- This plate lies between a drone motor's flat base and the two saddles that hold the arm tube. It closes the base's open 28 mm bearing bore, in which a screw head turns 1 mm above the plate.
- Datum: motor axis, y along the tube.
- Through it pass four M3 screws at (±9, ±15.6), four 4 mm posts at (±13, ±20.5), a 4 mm dowel at (0, -18.5) and an 8.9 mm lead bush at (0, 22).
- The leads are already in place when the plate is fitted.
- The saddles press on it with 2.4 kN in all, on two feet of about 350 mm² each.
- Air vents in the base, 17.5 to 27 mm from the axis, spread 45° to each side of the x axis at both ends; keep most of their area open.
- Rain and dust. 1,000 a year.

Most of the load is pressure. Only about 250 mm² of the saddles' feet lies over solid base, outside the bore, so 2,400 N gives about 10 MPa there. A phenolic laminate bears that, does not rust and comes flat as sheet, so the plate is drilled and routed from 1.5 mm stock with no other forming.

It is 32 mm wide, so it ends 1.5 mm before the vents on the x axis and covers only their corners, and 51 mm long to take in the posts. The corners have 3 mm radii. The posts and the dowel get 4.2 mm holes and the screws 3.4 mm, so the plate locates nothing and cannot fight the base.

The lead bush would reach y = 26.5, past the plate's end at 25.5. Its hole is therefore a 9 mm notch, open at the end. This also lets the plate slip in round leads that are already fitted. The narrowest edge, outside the posts' holes, is 0.9 mm.

The model, in FreeCAD:

```python
"""Motor plate."""

import math
import FreeCAD as App
import Part
from FreeCAD import Vector

M3_CLEAR = 3.4
POST_X, POST_Y = 13, 20.5
POST_CLEAR = 4.2
KEY_Y = -18.5
PLATE_W, PLATE_L, PLATE_T, PLATE_R = 32, 51, 1.5, 3
MOTOR_SCREW_R, MOTOR_SCREW_ANGLE = 18, 30  # 4 x M3 on a 36 circle, off the tube's axis
MOTOR_SCREW_X = MOTOR_SCREW_R * math.sin(math.radians(MOTOR_SCREW_ANGLE))
MOTOR_SCREW_Y = MOTOR_SCREW_R * math.cos(math.radians(MOTOR_SCREW_ANGLE))
PORT_Y, PORT_D = 22, 9  # the hole through base, plate and tube


def corners(x, y):
    return [(x, y), (-x, y), (-x, -y), (x, -y)]


POSTS = corners(POST_X, POST_Y)
MOTOR_SCREWS = corners(MOTOR_SCREW_X, MOTOR_SCREW_Y)


def hole(x, y, radius):
    return Part.makeCylinder(radius, PLATE_T + 2, Vector(x, y, -1))


def port_slot():
    r = PORT_D / 2
    left, right = Vector(-r, PORT_Y, -1), Vector(r, PORT_Y, -1)
    arc = Part.Arc(left, Vector(0, PORT_Y - r, -1), right).toShape()
    sides = Part.makePolygon([
        right,
        Vector(r, PORT_Y + PORT_D, -1),
        Vector(-r, PORT_Y + PORT_D, -1),
        left,
    ])
    return Part.Face(Part.Wire([arc] + sides.Edges)).extrude(Vector(0, 0, PLATE_T + 2))


plate = Part.makeBox(PLATE_W, PLATE_L, PLATE_T, Vector(-PLATE_W / 2, -PLATE_L / 2, 0))
plate = plate.makeFillet(PLATE_R, [e for e in plate.Edges if abs(e.Length - PLATE_T) < 1e-6])
plate = plate.cut(port_slot())
for x, y in POSTS + [(0, KEY_Y)]:
    plate = plate.cut(hole(x, y, POST_CLEAR / 2))
for x, y in MOTOR_SCREWS:
    plate = plate.cut(hole(x, y, M3_CLEAR / 2))

result = plate
Part.show(result)
```
